- Glossy black panel in a service robot's chest, which also holds a depth camera.
- Datum: centre of the camera window's outer face; x across, z up, mm.
- Opening in the torso cover: lower edge at z −24 in the middle, rising straight to −20 at the sides; half width 88 there with corners of radius 50, 102 at z 87, and 103 at the top edge, z 115. Above it the neck sleeve begins, at z 115.7.
- Behind its sides and bottom runs a ledge 4 wide, 2.7 under the torso's surface, for bonding.
- The panel continues the torso's surface, which lies 1 ahead of the datum at the window and 22 behind it at the top.
- Camera: 90 x 25 x 25, two M3 threads 45 apart in its back, cable in the middle.
- Window: 96 x 29 x 1.5, bonded in front of the camera.
- Guests may bump into it. Number needed: 50 a year.

Surface, camera frame and window seat are best made as one piece, because then the camera's aim depends on one part only. Powder-printed PA12 allows that without a tool. The face is filled and lacquered.

The wall is 2.5, which leaves 0.2 for adhesive on the ledge. A gap of 0.7 at the sides and bottom takes up print tolerance and paint.

The camera sits in a pocket 90.6 x 25.6, with 0.3 play a side, and is screwed from behind through a 2.5 floor. A 13 mm hole passes its cable. The window has a seat 96.4 x 29.4, 1.5 deep, and 1 of air remains between window and camera.

A brow round the window stands 4 ahead of it, so a flat object that knocks the chest meets the brow and not the window. At the top and sides it widens toward the panel and blends into it; its lower side stands almost square, about 3 out of the panel. Guests may bump into its rim, which is only about 1.5 wide, or 2.5 at the top, and would meet them with sharp front edges, so these are rounded to 0.6, outside and inside.

The model, in CadQuery:

```python
"""Chest panel, drawn in its place in the robot: the brief's datum lies at (0, -100, 1303), and the front faces -y."""

import math
import cadquery as cq

WALL = 2.5
TORSO_ROWS = [(1088, 113, -70, 66, 3), (1130, 115, -77, 72, 3.1), (1170, 119, -85, 78, 3.2), (1240, 129, -97, 87, 3.2), (1300, 139, -101, 90, 3.2),
              (1355, 148, -98, 85, 3.2), (1405, 152, -84, 72, 3.1), (1441, 149, -63, 58, 3), (1459, 129, -45, 52, 2.6), (1472, 92, -33, 52, 2.2),
              (1485, 64, -27, 54, 2), (1503, 47, -24, 55, 2), (1528, 39, -23, 55, 2), (1574, 39, -23, 55, 2)]
CLEAR = {2: 2.4, 2.5: 2.9, 3: 3.4, 4: 4.5, 5: 5.5, 6: 6.6, 8: 9}
CHEST_CAMERA = (0, -100, 1303)
CAMERA, WINDOW, CAMERA_HOLES = (90, 25, 25), (96, 29, 1.5), [(-22.5, 0), (22.5, 0)]
COLLAR_X = 103
COLLAR_Z = 1418
BIB = [(0, 1279), (88, 1283, 50), (102, 1390, 150), (COLLAR_X, COLLAR_Z)]
COVER_GAP = 0.7
SEAT_T = 2.5  # under the head of a cover screw


def last_before(values, limit):
    """The index of the last of the rising values that is not above the limit."""
    return sum(v <= limit for v in values) - 1


def running(lengths):
    """The distance run at the start and after each length."""
    run = [0]
    for length in lengths:
        run.append(run[-1] + length)
    return run


def between(rows, z):
    """The row at height z, on curves through the given rows that never overshoot them."""
    rates = [[(v - u) / (b[0] - a[0]) for u, v in zip(a, b)] for a, b in zip(rows, rows[1:])]
    slopes = [rates[0], *([2 * p * q / (p + q) if p * q > 0 else 0 for p, q in zip(a, b)] for a, b in zip(rates, rates[1:])), rates[-1]]
    k = min(max(last_before([r[0] for r in rows], z), 0), len(rows) - 2)
    h = rows[k + 1][0] - rows[k][0]
    t = (z - rows[k][0]) / h
    return [(1 + 2 * t) * (1 - t) ** 2 * a + t * (1 - t) ** 2 * h * p + t * t * (3 - 2 * t) * b + t * t * (t - 1) * h * q
            for a, b, p, q in zip(rows[k], rows[k + 1], slopes[k], slopes[k + 1])]


def section(z, half, y0, y1, n):
    """A superellipse at height z."""
    edges = []
    across = [half * math.cos(k * math.pi / 240) for k in range(241)]
    deep = [(y1 - y0) / 2 * max(1 - abs(x / half) ** n, 0) ** (1 / n) for x in across]
    for way in (1, -1):
        fine = [cq.Vector(x, (y0 + y1) / 2 + way * d * (0 < k < 240), z) for k, (x, d) in enumerate(zip(across, deep))]
        run = running((b - a).Length for a, b in zip(fine, fine[1:]))
        spots = [(last_before(run, s := run[-1] * k / 12), s) for k in range(1, 12)]
        points = [fine[0], *(fine[i] + (fine[i + 1] - fine[i]) * ((s - run[i]) / (run[i + 1] - run[i])) for i, s in spots), fine[-1]]
        step = min(run[-1] / 12, 1.5 * deep[120])
        tangents = [cq.Vector(0, way * step, 0), cq.Vector(0, -way * step, 0)]
        edges.append(cq.Edge.makeSpline(points, tangents=tangents, parameters=list(range(13)), scale=False))
    return cq.Wire.assembleEdges(edges)


def body(rows, wall=0.0, count=22):
    """A smooth solid through rows. With wall: the room inside, which runs past the open ends."""
    lo, hi = rows[0][0] - bool(wall), rows[-1][0] + bool(wall)

    def row(z):
        here, below, above = (between(rows, z + d) for d in (0, -3, 3))
        sizes = [here[i] + way * wall * math.hypot(1, (above[i] - below[i]) / 6) for i, way in ((1, -1), (2, 1), (3, -1))]
        return z, *sizes, here[4]

    fine = [row(lo + (hi - lo) * (1 - math.cos(k * math.pi / 160)) / 2) for k in range(161)]
    outline = [(r[0], r[1], (r[3] - r[2]) / 2) for r in fine]
    run = running(math.dist(a, b) for a, b in zip(outline, outline[1:]))
    spots = [(last_before(run, s := run[-1] * k / (count - 1)), s) for k in range(1, count - 1)]
    heights = [lo, *(fine[i][0] + (fine[i + 1][0] - fine[i][0]) * (s - run[i]) / (run[i + 1] - run[i]) for i, s in spots), hi]
    return cq.Workplane(obj=cq.Solid.makeLoft([section(*row(z)) for z in heights]))


def torso_skin(wall=0):
    return body(TORSO_ROWS, wall, count=30)


def both_sides(corners):
    """Corners of the right half, followed by their mirror image."""
    return [*corners, *((-c[0], *c[1:]) for c in reversed(corners) if c[0])]


def bib(gap):
    """The panel's outline, drawn in by the gap and extruded through the front of the torso."""
    corners = both_sides([*BIB[:-1], (COLLAR_X, COLLAR_Z + 20)])
    solid = (
        cq.Workplane("XZ", origin=(0, -30, 0))
        .polyline([c[:2] for c in corners]).close()
        .offset2D(-gap, "intersection")
        .extrude(100)
    )
    for _, z, radius in BIB[1:-1]:
        solid = solid.edges("|Y").filter(lambda e: abs(e.Center().z - z) < 2).fillet(radius - gap)
    return solid.intersect(cq.Workplane("XY").box(400, 200, COLLAR_Z, centered=(True, False, False)).translate((0, -200, 0)))


def rounded(width, height):
    return cq.Sketch().rect(width, height).vertices().fillet(height / 2 - 3)


def camera_at(out=0):
    """The outer face of the depth camera's window, moved out by so many mm."""
    return cq.Workplane("XZ", origin=(CHEST_CAMERA[0], CHEST_CAMERA[1] - out, CHEST_CAMERA[2]))


def slab(width, height, start, end):
    return camera_at(start).placeSketch(rounded(width, height)).extrude(end - start)


part = bib(COVER_GAP).intersect(torso_skin()).cut(torso_skin(WALL))

# the brow over the window
brow = (
    camera_at()
    .placeSketch(*(
        rounded(WINDOW[0] + wider, WINDOW[1] + higher).moved(cq.Location(cq.Vector(0, up, out)))
        for out, up, wider, higher in ((-3, 6.5, 12, 17), (4, 0.5, 3.5, 4.5))
    ))
    .loft()
)
part = part.union(brow)

# a frame which holds a depth camera behind its window
floor = -WINDOW[2] - 1 - CAMERA[2]
part = (
    part.union(slab(WINDOW[0] + 5, WINDOW[1] + 5, floor - SEAT_T, 1.5))
    .cut(slab(WINDOW[0] + 0.4, WINDOW[1] + 0.4, -WINDOW[2], 10))
    .cut(slab(CAMERA[0] + 0.6, CAMERA[1] + 0.6, floor, 0))
    .cut(camera_at().pushPoints(CAMERA_HOLES).circle(CLEAR[3] / 2).extrude(-40))
    .cut(camera_at().circle(13 / 2).extrude(-40))
)

part = part.faces("<Y").edges().fillet(0.6)  # the brow's rim, which guests may bump into

result = part
```
